An accessory socket lies under a port in the metal deck of a small robot. When no accessory is fitted, the port must be closed against splashes and dust, and the closure must stay in when the robot is thrown.

Requirements, from the port's centre:
- The port is 12 × 6.4 mm with R1.6 corners, through 3.1 mm of metal.
- Round it the deck has a recess 1.4 mm deep, cut to follow this part.
- Two M2 threads at x = ±9.9, y = −2.1 must stay usable.
- A circuit board lies 4.2 mm below the metal, with the socket under the port.
- A fingernail pocket in the deck, as deep as the recess, opens into it at −y.
- Removed and refitted by hand, without tools; 500 a year.

It has to seal, hold itself and come out by fingernail, which suits one soft piece. TPE is injection moulded, and it is elastic enough for the barb to strip out of the mould.

The plug is 12.4 × 6.8 mm, so it is squeezed by 0.2 mm on every side of the port and seals there. Below the metal a barb stands out another 0.4 mm per side and keeps the cover in during a throw. Its end tapers at 30° to less than the port's size, which leads it in. The plug is hollow with a 1.2 mm wall: it can fold inward as the barb passes, and it leaves room over the socket.

The lid is 17.4 × 9.8 mm and 1.6 mm thick, 0.2 mm proud of the deck. Toward −y it narrows by 1 mm per side, which leaves about 1 mm beside each M2 thread.

The pocket's floor is level with the lid's underside, so under a plain straight edge a nail would find nothing to get hold of. The lid therefore has a notch in its underside at the middle of the −y edge, 5 mm wide, 1 mm deep toward the plug and 0.7 mm high. That leaves 0.9 mm of lid above the nail and 0.5 mm between notch and plug.

The model, in FreeCAD:

```python
"""Payload cover. The port's centre is at x = 0, y = PORT_Y; z = 0 is the lid's underside, and the plug points toward -z."""

import math

import FreeCAD as App
import Part
from FreeCAD import Vector

DECK_Z = 22.5
SINK_Z = 18  # underside of the metal deck; both are heights in the robot
PORT_Y, COVER, COVER_R, COVER_T = 12.3, (17.4, 9.8), 3, 1.4
PORT, PORT_R, PORT_BARB = (12, 6.4), 1.6, 0.4
NAIL_NOTCH = (5, 1, 0.7)  # width, depth toward the plug, and height


def outline(*corners):
    """A flat figure through (u, v) corners; a third number rounds that corner."""
    points = [Vector(u, v, 0) for u, v, radius in corners]
    arcs = []
    for i, (u, v, radius) in enumerate(corners):
        point = points[i]
        back = (points[i - 1] - point).normalize()
        ahead = (points[(i + 1) % len(points)] - point).normalize()
        half = back.getAngle(ahead) / 2
        inward = (back + ahead).normalize()
        reach = radius / math.tan(half)
        arcs.append((
            point + back * reach,
            point + inward * (radius / math.sin(half) - radius),
            point + ahead * reach,
        ))
    edges = []
    for i, arc in enumerate(arcs):
        edges.append(Part.Arc(*arc).toShape())
        edges.append(Part.LineSegment(arc[2], arcs[(i + 1) % len(arcs)][0]).toShape())
    return Part.Face(Part.Wire(edges))


def both_sides(*corners):
    """The same, symmetric about v, from the corners of its right half."""
    return outline(*corners, *[(-c[0], *c[1:]) for c in reversed(corners)])


def cover_outline():
    """The payload cover, waisted beside the two small threads."""
    x, y = COVER[0] / 2, COVER[1] / 2
    waist = x - 1
    figure = both_sides((waist, -y, 2), (waist, -0.6, 2), (x, 1, 2), (x, y, COVER_R))
    return figure.translated(Vector(0, PORT_Y, 0))


def port_outline(more=0.0, z=0.0):
    x, y, radius = PORT[0] / 2 + more, PORT[1] / 2 + more, PORT_R + more
    return both_sides((x, -y, radius), (x, y, radius)).translated(Vector(0, PORT_Y, z))


neck = DECK_Z - COVER_T - SINK_Z
cover = cover_outline().extrude(Vector(0, 0, COVER_T + 0.2))
cover = cover.makeFillet(0.5, [e for e in cover.Edges if e.BoundBox.ZMin > COVER_T])

# A hollow plug that seals in the port, with a barb under the metal
plug = port_outline(0.2).extrude(Vector(0, 0, -neck))
barb_top = port_outline(0.2 + PORT_BARB, -neck)
barb_tip = port_outline(0.2 + PORT_BARB - 1.4 * math.tan(math.radians(30)), -neck - 1.4)
barb = Part.makeLoft([barb_top.OuterWire, barb_tip.OuterWire], True, True)
cover = cover.fuse(plug).fuse(barb).removeSplitter()
cover = cover.cut(port_outline(-1).extrude(Vector(0, 0, -2 * neck)))

# A notch under the lid's edge, where the deck's pocket lets a fingernail in
notch = Part.makeBox(
    NAIL_NOTCH[0], 2 * NAIL_NOTCH[1], 2 * NAIL_NOTCH[2],
    Vector(-NAIL_NOTCH[0] / 2, PORT_Y - COVER[1] / 2 - NAIL_NOTCH[1], -NAIL_NOTCH[2]),
)
cover = cover.cut(notch).removeSplitter()

result = cover
Part.show(result)
```
